- Screens the RF corner of a generator's case from its supplies and keeps the blower's air in. 400 a year.
- Datum: case front x 0, centre line y 0, underside z 0. Floor top z 1.5; side wall's inner face y -218.5; rear wall's x 498.5. The floor bends up into both with an inner radius of 1.6 mm.
- The walls run along x 46.5 and y -40, between a blower plate inside and circuit boards from y -35.5.
- M3 floor studs, 4.5 mm high: (58, -31.5), (235, -31.5), (413, -31.5), (38, -60), (38, -180). The part is lowered over them.
- The side and rear walls each have a 12 mm flange with its underside at z 84. The cover is at z 85.5.
- A shield plate at z 78 to 80.3 slides in over the long wall from x 231 back.
- M4 feedthroughs in the long wall (x, z): (240, 55), (261, 55), (271, 55), (271, 64), (321, 48), (321, 57), (321, 66). Grommet for a 10 mm hole: (76, 16).

The two walls meet at a right angle, so one sheet with a single upright bend makes both and leaves no seam at the corner. I take 1.52 mm aluminium 5052-H32, laser cut, folded and passivated, since the feet must conduct to the floor.

Both feet are about 15 mm wide and turn away from the RF corner, where the nuts can be reached and the blower isn't in the way. They stop short of the corner, so that the three bends don't run into each other.

The wall's top is at z 83.5 at the front. Near the side wall it drops to 79: the part must be lifted 4.5 mm over its studs, and at full height it would strike the flange. It is also 79 from x 219 back, where the shield slides in, which still leaves it 1 mm above the shield's underside.

The walls' ends stay 0.5 mm clear of the case. Feedthrough holes are 4.3 mm.

Each foot stops 2 mm before its wall does, to stay off the bends at the floor's edges. The bend into the rear wall begins at x 496.9: a long foot that ran to x 498 with its wall would be 1.1 mm too long to lie flat, so it ends at x 496.

The model, in OpenSCAD:

```openscad
// Partition.

$fn = 96;
eps = 0.01;

T = 1.52;  // sheet
R = 1.6;  // inner bend radius
BEND = T + R;
RELIEF = 2.5;
D = 500;
W = 440;
H = 85.5;
FLANGE = 12;
REAR = D - T;  // inner faces of the walls
SIDE = W / 2 - T;
M3_CLEAR = 3.4;
WALL_H = 83.5;  // z of the walls' top
BAY_X = 46.5;
BAY_Y = -40;
FOOT = 14;
PARTITION_STUDS = [
    for (x = [58, 235, 413]) [x, BAY_Y + 8.5],
    for (y = [-60, -180]) [BAY_X - 8.5, y]
];
FEEDS = [  // (x, z)
    [240, 55],  // rail
    [261, 55],  // 24 V
    [271, 55],  // gate
    [321, 48],  // forward
    [321, 57],  // reflected
    [321, 66],  // heat
    [271, 64]   // and the rail's current
];
GROMMET = [76, 16];
SINK_Z = 33;
SHIELD_X = 231;
SHIELD_POST_L = 45;
SHIELD_Z = SINK_Z + SHIELD_POST_L;

end_x = REAR - 0.5;
end_y = 0.5 - SIDE;
low = T + BEND + RELIEF;

// The section of a bent strip, its centre lines running x and y from the origin.
module strip(x, y) {
    c = T / 2 + R;  // centre of the bend
    step = 360 / $fn;
    polygon([
        [x, -T / 2],
        [x, T / 2],
        for (a = [270:-step:180]) [c + R * cos(a), c + R * sin(a)],
        [T / 2, y],
        [-T / 2, y],
        for (a = [180:step:270]) [c + BEND * cos(a), c + BEND * sin(a)]
    ]);
}

module rect(x0, y0, x1, y1) {
    translate([x0, y0])
        square([x1 - x0, y1 - y0]);
}

module rounds(points, d) {
    for (p = points)
        translate(p)
            circle(d = d);
}

module partition() {
    difference() {
        union() {
            translate([BAY_X, BAY_Y, low])
                linear_extrude(WALL_H - low)
                    mirror([0, 1, 0])
                        strip(end_x - BAY_X, BAY_Y - end_y);

            // feet, 2 short of the walls' ends to clear the case's bends
            translate([BAY_X + 5, BAY_Y, 1.5 * T])
                rotate([90, 0, 90])
                    linear_extrude(end_x - BAY_X - 7)
                        strip(FOOT, 2 * low - 1.5 * T);
            translate([BAY_X, BAY_Y - 5, 1.5 * T])
                rotate([90, 0, 0])
                    linear_extrude(BAY_Y - end_y - 7)
                        mirror([1, 0, 0])
                            strip(FOOT, 2 * low - 1.5 * T);
        }

        // lower under the chassis' flange, and where the shield slides in
        translate([0, 0, SHIELD_Z + 1])
            linear_extrude(H) {
                rect(0, -W / 2, D, FLANGE + 0.5 - W / 2);
                rect(SHIELD_X - FLANGE, -W / 2, D, 0);
            }

        translate([0, 0, T - eps])
            linear_extrude(T + 2 * eps)
                rounds(PARTITION_STUDS, M3_CLEAR);

        translate([0, BAY_Y + T / 2 + eps, 0])
            rotate([90, 0, 0])
                linear_extrude(T + 2 * eps) {
                    rounds(FEEDS, 4.3);
                    rounds([GROMMET], 10);
                }
    }
}

partition();
```
